- The moving electrode of a condenser microphone capsule: sound moves it, and its capacitance to a fixed plate changes.
- Datum: the capsule's axis.
- The fixed plate lies 0.03 mm behind, at a 40 V difference. The part must not be drawn onto it.
- The rim is held between a spacer and a ring, both 24 mm inside and 32 mm outside. Eight M1.6 screws pass through on a 28 mm circle. Ring, screws and plate are earthed.
- In the middle, an insulated M1.6 screw presses a 3.6 mm wide contact tag onto the front face, over a 5 mm insulating spacer.
- The ring expands by about 20 millionths per kelvin. Service is from -10 to 40 °C.
- Two per microphone, 4,000 a year.

Sound has to move this part easily, so it must be very light, yet tight enough to resist the 40 V. Polyester film 0.006 mm thick does both, and it expands much as the ring does, so cold hardly changes its tension.

The voltage pulls with about 7.9 Pa. At a tension of 50 N/m, even a film free in the middle would move 7.9 × 0.012² / (4 × 50) = 5.7 µm, well short of the 30 µm gap. The stress is 50 N/m over 0.006 mm, or 8 MPa, which polyester carries for good.

Gold sputtered through a mask makes the electrode. The spot is 20 mm across and so ends 2 mm short of the earthed ring. The film is stretched and cemented to its ring first, then laser-trimmed to 32 mm, with eight 1.8 mm holes for the rim screws and one for the contact screw.

The model, in OpenSCAD:

```openscad
// Diaphragm. Film with a sputtered gold spot, as trimmed once it is stretched and cemented to the clamp ring.

$fn = 96;

CLEAR = [[1.6, 1.8], [2, 2.2], [2.5, 2.7], [3, 3.4], [4, 4.5], [5, 5.5]];
CAPSULE_D = 32;
CAPSULE_PCD = 28;
CAPSULE_SCREWS = 8;
FILM_T = 0.006;

t = FILM_T;
opening = lookup(1.6, CLEAR);

linear_extrude(t)
    difference() {
        circle(d = CAPSULE_D, $fn = 192);
        circle(d = opening);
        for (i = [0 : CAPSULE_SCREWS - 1])
            rotate(i * 360 / CAPSULE_SCREWS)
                translate([CAPSULE_PCD / 2, 0])
                    circle(d = lookup(1.6, CLEAR));
    }
```
